- Job: a ring on a vehicle's axle. It spaces the chain sprockets from the bearing and gives a shaft seal its running surface.
- Shaft: a 50 mm journal, fitted k6, that runs 3 mm past the bearing; then a relief groove and a spline 49.75 mm over its tips. The ring is slid on over the spline.
- Bearing: its inner ring's face is the datum.
- Seal: a double-lip seal for a 60 mm track, fixed in the housing from 1 to 9 mm off that face.
- Next on the shaft: a sprocket's 66 mm hub or, on the end axles, a 60 mm spacer. It bears on the ring and must turn clear of the housing, which ends 9 mm off the datum.
- An M12 bolt clamps sprockets, spacers, ring and bearing together, with at most 30 kN.
- Speed: 60 rpm.
- Gritty bilge water on the sprocket's side.
- 360 a year.

Grit under a seal's lip cuts a groove into soft steel, and bilge water rusts plain steel. Stainless 420 answers both, as it can be hardened to 50 HRC. The ring is turned from tube, hardened, then ground.

The outside is 60 mm for the seal, plunge ground to Ra 0.4 so that no spiral marks pump water past the lips. The bore is 50.1 mm, ground to H7; it passes the spline and still centres on the 3 mm of journal beside the bearing. Left dry, this 0.1 mm of play would let water that creeps along the spline pass to the bearing, as dry metal faces don't surely stop it. So before the ring is pushed home, a thin bead of polyurethane sealant goes round the clean journal, close against the bearing's inner ring, and fills the corner between the chamfers. The M12 bolt is tightened while the bead is soft, so that the sealant doesn't hold the ring off the bearing.

It is 12 mm wide. The seal's whole width runs on it, and the sprocket's hub stays 3 mm clear of the housing. The ends are held to length, as they set the sprocket's place. At 30 kN they see 30,000 / 683 mm² = 44 MPa within their chamfers. Chamfers of 0.5 mm only break the edges. They leave 59 mm at the end, where a seal for a 60 mm track needs a lead-in from about 56 mm, so a ring pushed in through the seal could fold a lip. The ring must go on first. The seal is then pressed into the housing over a greased fitting cone, 56 to 60 mm, which stands against the ring's sprocket end and is drawn off afterwards. The model still lacks this cone.

CAD program (CadQuery, mm):

```python
"""Thrust collar. The inner lip seal runs on it, and keeps the bilge out of the bearings."""

import cadquery as cq

DRIVE_D = 50
COLLAR_D = 60
COLLAR_W = 12

SLIP_BORE = DRIVE_D + 0.1  # passes the spline; a bead of polyurethane sealant shuts it at the bearing's end

collar = (
    cq.Workplane("XY")
    .circle(COLLAR_D / 2)
    .circle(SLIP_BORE / 2)
    .extrude(COLLAR_W)
    .edges("%CIRCLE")
    .chamfer(0.5)
)

result = collar
```
